Six small gearboxes in a cleaning robot share this stepped gear, which runs free on a fixed 3 mm steel pin. At 50,000 robots that makes 300,000 a year.

- It lies between two faces 8.6 mm apart. Heights are from the face beside its large wheel.
- It is driven from height 0.4 up to at least 4.5, by a pinion of module 0.6 and profile shift +0.3: 12 teeth at 18.0 mm, or in one box 18 teeth at 19.8 mm.
- It drives gears of module 0.8 and shift -0.3 at heights 4.1 to 8.2: 46 teeth at 23.2 mm, 44 at 22.4, 32 at 17.6 or 24 at 14.4.
- The worst tooth force on the driven side is 49 N at stall and 15 N in normal work.
- It turns at up to 3,500 rpm, greased once for life.
- Its mates are nylon, except the 18-tooth pinion, which is acetal.

The centre distances settle the teeth: 48 of module 0.6 on the wheel and 12 of module 0.8 on the pinion. Twelve teeth would be undercut at 20 degrees, so the pinion gets a shift of +0.3 and the wheel -0.3, which keeps the distances standard.

I mould it in acetal, which runs well against nylon. In the one box with an acetal pinion the pair is alike and relies on its grease.

The wheel is 3.2 mm wide and ends 0.5 mm below the driven gear. The pinion is 4.6 mm wide and covers that gear's whole face. At stall its teeth see 49 / (4.1 x 0.8 x 0.28) = 53 MPa, with a form factor of about 0.28; acetal yields near 65. Their flanks run radially down from the base circle into root fillets of 0.2 mm, which fit in the 0.2 mm that the mates' tips leave free, and the root is about 1.38 mm wide. Flanks that narrowed there from 1.41 to 1.15 mm would lower the form factor to about 0.2 and raise the stress to 49 / (4.1 x 0.8 x 0.2) = 75 MPa, past yield, and sharp corners could double that locally to about 150 MPa.

The fillets still raise the stress locally by about 1.4, which would make 74 MPa if one tooth took the whole force at its tip. There, however, two pairs of teeth share it. A tooth bears it alone only lower down, where the form factor is about 0.47 and the local rise about 1.85: 49 / (4.1 x 0.8 x 0.47) x 1.85 = 59 MPa, below yield.

A recess 1.5 mm deep thins the wheel to a 1.7 mm web, so that it cools evenly and stays round. The hub is 8.2 mm long, which leaves 0.4 mm of end play. The bore is 3.12 mm, chamfered at both ends.

The part in build123d (millimetres):

```python
"""Second gear, its large wheel down. The face beside that wheel, from which the brief counts heights, lies at z = 2."""

import math
from build123d import *

def polar(r, angle, about=(0, 0)):
    return about[0] + r * math.cos(math.radians(angle)), about[1] + r * math.sin(math.radians(angle))


SIDES = 1, -1
SMALL_LEAD_IN = 0.3
PRESSURE_ANGLE, BACKLASH = 20, 0.08
SECOND_WHEEL = (0.6, 48, -0.3)
SECOND_PINION = (0.8, 12, 0.3)
SECOND_PIN = 3
GEAR_FOOT = 2.4
GEAR_STEP = 5.6
GEAR_HEAD = 10.2


def tip(gear):
    return gear[0] * (gear[1] / 2 + 1 + gear[2])


def level(z):
    return Plane.XY.offset(z)


def on(where):
    return where if isinstance(where, Plane) else level(where)


def discs(where, d, places=((0, 0),), bore=0):
    with BuildSketch(on(where)) as sketch:
        with Locations(*places):
            Circle(d / 2)
            if bore:
                Circle(bore / 2, mode=Mode.SUBTRACT)
    return sketch.sketch


def outline(where, points, r=0):
    clockwise = sum(a[0] * b[1] - a[1] * b[0] for a, b in zip(points, [*points[1:], points[0]])) < 0
    with BuildSketch(on(where)) as sketch:
        Polygon(*(points[::-1] if clockwise else points), align=None)
        if r:
            fillet(sketch.vertices(), r)
    return sketch.sketch


def bore(d, mouth, end, both=False):
    """Section of a straight bore with a chamfer at its mouth, or at both ends."""
    r, step = d / 2, math.copysign(SMALL_LEAD_IN, end - mouth)
    far = [(r, end - step), (r + SMALL_LEAD_IN, end)] if both else [(r, end)]
    return outline(Plane.XZ, [(0, mouth), (r + SMALL_LEAD_IN, mouth), (r, mouth + step), *far, (0, end)])


def teeth(z, gear, root_fillet=0):
    """Involute spur teeth, the first on +x; below the base circle their flanks are radial."""
    module, count, shift = gear
    angle = math.radians(PRESSURE_ANGLE)
    pitch, root = module * count / 2, module * (count / 2 - 1.25 + shift)
    base = pitch * math.cos(angle)

    def involute(r):
        roll = math.acos(min(base / r, 1))
        return math.tan(roll) - roll

    def flank(r, side):
        return polar(r, side * math.degrees((math.pi / 2 + 2 * shift * math.tan(angle) - BACKLASH) / count + involute(pitch) - involute(r)))

    start = max(base, root - module / 10)
    with BuildSketch() as tooth:
        with BuildLine():
            for side in SIDES:
                ThreePointArc(*[flank(r, side) for r in (start, (start + tip(gear)) / 2, tip(gear))])
            Line(flank(tip(gear), 1), flank(tip(gear), -1))
            Polyline(flank(start, 1), flank(root / 2, 1), flank(root / 2, -1), flank(start, -1))
        make_face()
    with BuildSketch(level(z)) as sketch:
        Circle(root)
        with PolarLocations(0, count):
            add(tooth.sketch)
        if root_fillet:
            fillet([v for v in sketch.vertices() if math.hypot(v.X, v.Y) < root + 0.01], root_fillet)
    return sketch.sketch


wheel = SECOND_WHEEL
small = SECOND_PINION
pin = SECOND_PIN

with BuildPart() as gear:
    extrude(teeth(GEAR_FOOT, wheel), GEAR_STEP - GEAR_FOOT)
    extrude(teeth(GEAR_STEP, small, 0.2), GEAR_HEAD - GEAR_STEP)  # the fillets stay below the mates' tips
    extrude(discs(GEAR_FOOT - 0.2, pin + 2.8), GEAR_HEAD - GEAR_FOOT + 0.4)
    extrude(discs(GEAR_FOOT, 2 * tip(wheel) - 5.5, bore=pin + 2.8), 1.5, mode=Mode.SUBTRACT)
    revolve(bore(pin + 0.12, GEAR_FOOT - 0.2, GEAR_HEAD + 0.2, both=True), Axis.Z, mode=Mode.SUBTRACT)

result = gear.part
```
